An oil tank with its pump on the lid hangs on the front of a forklift's cross wall. Your part closes the tank's open rear end and fixes it to the wall.

Datum: the tank's middle and its bottom. The tank's body is 220 mm wide, of welded 3 mm mild steel sheet. Its lid is 226 mm wide, and the lid's top lies at 290 mm. The wall has four M8 threads at ±124 mm, at heights of 40 and 230 mm; screws go in from the tank's side. Other equipment begins 140 mm to either side of the middle.

Full, the assembly weighs 75 kg, with its centre 150 mm out from the wall. Allow three times that over floor joints. It must hold hydraulic oil without a leak for the truck's life. We build 100 a year.

One plate can be both end wall and mounting flange, which saves brackets and their welds. I make it of S235, like the sheet it joins, laser-cut to 274 x 300 mm.

It stands out 27 mm on each side of the tank, which holds the screws and stays inside the 140 mm. Above and below it projects 5 mm, a ledge for the fillet weld that seals the tank all round. The four screw holes are 9 mm and lie outside the oil space, so none needs a seal.

Thickness comes from the upper screws. The load's 331 N·m about the plate's lower edge pulls each with about 700 N, 14 mm beside the tank's wall. At 6 mm, with 40 mm of width working, that is 9,800 / 240 mm³ = 41 MPa.

The model, in build123d:

```python
"""Tank back.

x counts from the truck's middle and y from the floor: the tank's middle and bottom lie at (TANK_X, TANK_Z).
z runs from the wall toward the tank.
"""

from build123d import *

TANK_X = -380
TANK_W = 220
TANK_Z = 735
TANK_H = 270
TANK_LID_T = 20
TANK_BACK_T = 6
TANK_SCREWS = [(TANK_X + x, TANK_Z + z) for x in (-124, 124) for z in (40, 230)]
CLEAR = {3: 3.4, 4: 4.5, 5: 5.5, 6: 6.6, 8: 9, 10: 11, 12: 13.5, 16: 17.5, 20: 22}
CUT = Mode.SUBTRACT


def holes(d, points):
    with Locations(*points):
        Circle(d / 2, mode=CUT)


def span(xs, ys, r=0, mode=Mode.ADD):
    with Locations((sum(xs) / 2, sum(ys) / 2)):
        size = abs(xs[1] - xs[0]), abs(ys[1] - ys[0])
        RectangleRounded(*size, r, mode=mode) if r else Rectangle(*size, mode=mode)


with BuildPart() as plate:
    with BuildSketch():
        span((TANK_X - TANK_W / 2 - 27, TANK_X + TANK_W / 2 + 27), (TANK_Z - 5, TANK_Z + TANK_H + TANK_LID_T + 5), 6)
        holes(CLEAR[8], TANK_SCREWS)
    extrude(amount=TANK_BACK_T)

result = plate.part
```
